The arm of a duct robot hangs on a 14 mm cross shaft that slides freely endways through a gearbox's hollow output shaft, and something on each side must keep it centred. From the gearbox's middle, the hollow shaft (25 mm outside, 14 mm bore) ends at 31.5 mm, the fixed case reaches 30 mm, and the arm's link, with a 22 mm eye, begins at 49 mm. All but the case turn together, a sideways push on the arm is taken as 50 N, the place is dusty and gets no oil, and 120 pieces are made a year.

This is a distance piece, loaded only endways. Nothing rubs on it while the arm turns, since both neighbours turn with it. Acetal is light, needs no coating and turns quickly from bar.

It is 17.35 mm long in a gap of 17.5 mm. The 0.15 mm of play lets the links be drawn up on the shaft without clamping the gearbox's bearings.

The inner face is a ring from 20 to 24 mm, which stays on the hollow shaft's 25 mm end. Its area is 138 mm², so 50 N press with 0.36 MPa. From there a cone opens to the 36 mm body, which starts 2.5 mm from the fixed case. At the link the body steps down to 22 mm, the size of the eye.

The bore is 14.2 mm only over the last 4.5 mm, where it centres the piece on the shaft. The rest is opened to 20 mm to save mass.

CAD program (FreeCAD, mm):

```python
"""Lift hub."""

import FreeCAD as App
import Part
from FreeCAD import Vector

GEAR_HUB_W = 63
LINK_Y = 49
EYE_D = 22
SHAFT_D = 14
LIFT_HUB_D, LIFT_HUB_STEP = 36, EYE_D
LIFT_HUB_BORE = (20, 13)
END_PLAY = 0.15


def section(points):
    """Half the section of a round piece, as (radius, z)."""
    corners = [Vector(r, 0, z) for r, z in points]
    return Part.Face(Part.makePolygon(corners + corners[:1]))


def round_body(outside, inside):
    """The section between an outside and an inside outline, both running up z."""
    return section(outside + inside[::-1])


LIFT_HUB = (
    [
        (12, GEAR_HUB_W / 2 + END_PLAY),
        (LIFT_HUB_D / 2, GEAR_HUB_W / 2 + 1),
        (LIFT_HUB_D / 2, LINK_Y - 4),
        (LIFT_HUB_STEP / 2, LINK_Y - 2),
        (LIFT_HUB_STEP / 2, LINK_Y),
    ],
    [
        (LIFT_HUB_BORE[0] / 2, GEAR_HUB_W / 2 + END_PLAY),
        (LIFT_HUB_BORE[0] / 2, GEAR_HUB_W / 2 + LIFT_HUB_BORE[1]),
        (SHAFT_D / 2 + 0.1, GEAR_HUB_W / 2 + LIFT_HUB_BORE[1]),
        (SHAFT_D / 2 + 0.1, LINK_Y),
    ],
)

hub = round_body(*LIFT_HUB).revolve(Vector(0, 0, 0), Vector(0, 0, 1), 360)

result = hub
Part.show(result)
```
